- Two gas springs pass through slots in a machine's deck, one of them above live sockets. This part keeps a slot covered at every angle of the lid, carried along by the spring's tube.
- Datum: tube axis at deck level with the lid shut; y to the rear, x outward.
- Deck slot: 20 mm wide, y −10 to 29.
- Tube: 18 mm. It moves 19 mm to the rear and then leans by 12°.
- Two shoulder screws stand in the deck at x −18, y −4.5 and 23.5; shoulders 5.5 mm in diameter, 2.5 mm high.
- A hinge block stands at x −28, and a cable gland comes within x 13.7.
- The other side of the machine is its mirror image; one part should serve both.
- No load but friction. The deck is nickel plated and gets no grease; it is wiped with isopropanol.
- Quantity: 50 a year.

Length decides whether the slot stays shut. The cover travels 19 mm over an opening of 39 mm, so anything under 58 mm would uncover one end. At 66 mm it laps the deck by 4 mm at both limits.

It is cut by laser from 2 mm black acetal, which slides dry, doesn't scratch the plated deck or the painted tube, and insulates. The 2.5 mm shoulders leave it 0.5 mm of lift, so the screws can't clamp it.

The tube's hole is 18.5 mm wide and 19 mm long. A tube leaning by 12° needs 18 / cos 12° + 2 × tan 12° = 18.8 mm through this sheet, so a round 18.5 mm hole would jam.

The guide slot, 5.8 mm wide, has 48 mm between its end centres: 28 mm between the screws, 19 mm of travel and 0.5 mm spare at each end. It runs over solid deck, beside the opening. The plate is symmetrical front to rear, so turned by 180° it fits the other side.

The part in OpenSCAD (millimetres):

```openscad
// Slot shutter.

$fn = 96;

STRUT_D = 18;
SHUTTER_X = [-26, 12.5];
SHUTTER_L = 66;
SHUTTER_T = 2;
SHUTTER_GUIDE_X = -18;
SHUTTER_GUIDE_Y = 24;
SHUTTER_PLAY = 0.5;
SHUTTER_SHOULDER_D = 5.5;

// A rectangle with corners of radius r; xs is a pair of limits, l a length about the middle.
module plate(xs, l, r) {
    offset(r) offset(delta = -r)
        translate([xs[0], -l / 2])
            square([xs[1] - xs[0], l]);
}

// A slot with round ends centred on start and end.
module slot(width, start, end) {
    hull()
        for (p = [start, end])
            translate(p) circle(d = width);
}

// The gas spring's tube carries it along the deck, so that the slot over the live sockets is shut at every angle of the lid
module shutter() {
    linear_extrude(SHUTTER_T)
        difference() {
            plate(SHUTTER_X, SHUTTER_L, r = 5);
            slot(STRUT_D + SHUTTER_PLAY, [0, -SHUTTER_PLAY / 2], [0, SHUTTER_PLAY / 2]);
            slot(SHUTTER_SHOULDER_D + 0.3, [SHUTTER_GUIDE_X, -SHUTTER_GUIDE_Y], [SHUTTER_GUIDE_X, SHUTTER_GUIDE_Y]);
        }
}

shutter();
```
